- Takes the drive from a gear motor's output socket, through a wall of three beams, to a 12-tooth pinion.
- Datum: the floor of the socket; distances run outward.
- Socket: 0 to 7.7 mm. Pinion: 32.0 to 39.8 mm. Both have cross-shaped holes for the kit's axle section, 4.8 mm across with 1.8 mm arms, and grip the arms by 0.02 mm.
- Each has two bumps, 4.7 mm apart, centred at 3.9 and 35.9 mm.
- Beams: 8.0 to 31.8 mm, with round 4.9 mm holes in which the axle turns.
- Torque 0.065 N m at stall; up to 210 rpm, dry.
- Fitted by a child's hand, either end first, and not to stand out of the pinion.
- 30,000 a year.

The axle runs dry in plain beam holes and is pushed in by hand, so I mould it in acetal. The kit fixes the section. Length is the choice: 39.6 mm leaves 0.1 mm at the socket's floor and ends 0.1 mm inside the pinion's outer face.

Notches 4.6 mm across lie 3.8 mm from each end, where the bumps of socket and pinion click in. They are ramped at 10°, so the axle pulls out again. As both ends are alike, it cannot go in the wrong way round. A 0.5 mm chamfer at each end helps it find the holes.

At stall the torsional stress is about 65 N mm × 1.8 mm / 15 mm⁴ = 8 MPa, which is low for acetal. The gate is in an end face, so no scar runs in the beams. The scar must be trimmed to under 0.1 mm, as there is no more room at either end.

The part in CadQuery (millimetres):

```python
"""Axle 5. Z runs outward from 0.1 mm below the socket's floor, so the brief's distances are 0.1 mm less than z."""

import math
import cadquery as cq

PITCH = 8
PLAY = 0.1  # the axle stays twice this inside its five pitches at each end
AXLE_D = 4.8
AXLE_ARM = 1.8
DETENT_LAND = 0.5
DETENT_RAMP = 10
NOTCH_D = 4.6


def turned(*profile):
    """A solid of revolution about Z from (radius, z) points."""
    return cq.Workplane("XZ").polyline(profile).close().revolve(360, (0, 0), (0, 1))


def ramp_run(rise, angle=DETENT_RAMP):
    return rise / math.tan(math.radians(angle))


def cross_bar(z0, z1, *seats):
    """A length of cross axle with chamfered ends, notched at each seat."""
    r, nose, land = AXLE_D / 2, 0.5, DETENT_LAND / 2 + PLAY
    mouth = land + ramp_run(r - NOTCH_D / 2)
    notches = [corner for z in sorted(seats) for corner in ((r, z - mouth), (NOTCH_D / 2, z - land), (NOTCH_D / 2, z + land), (r, z + mouth))]
    plane = cq.Workplane("XY", origin=(0, 0, z0))
    return (
        plane.rect(AXLE_D + 1, AXLE_ARM)
        .extrude(z1 - z0)
        .union(plane.rect(AXLE_ARM, AXLE_D + 1).extrude(z1 - z0))
        .intersect(turned((0, z0), (r - nose, z0), (r, z0 + nose), *notches, (r, z1 - nose), (r - nose, z1), (0, z1)))
    )


layers = 5
seats = (0.5, 4.5)

result = cross_bar(2 * PLAY, layers * PITCH - 2 * PLAY, *[seat * PITCH for seat in seats])
```
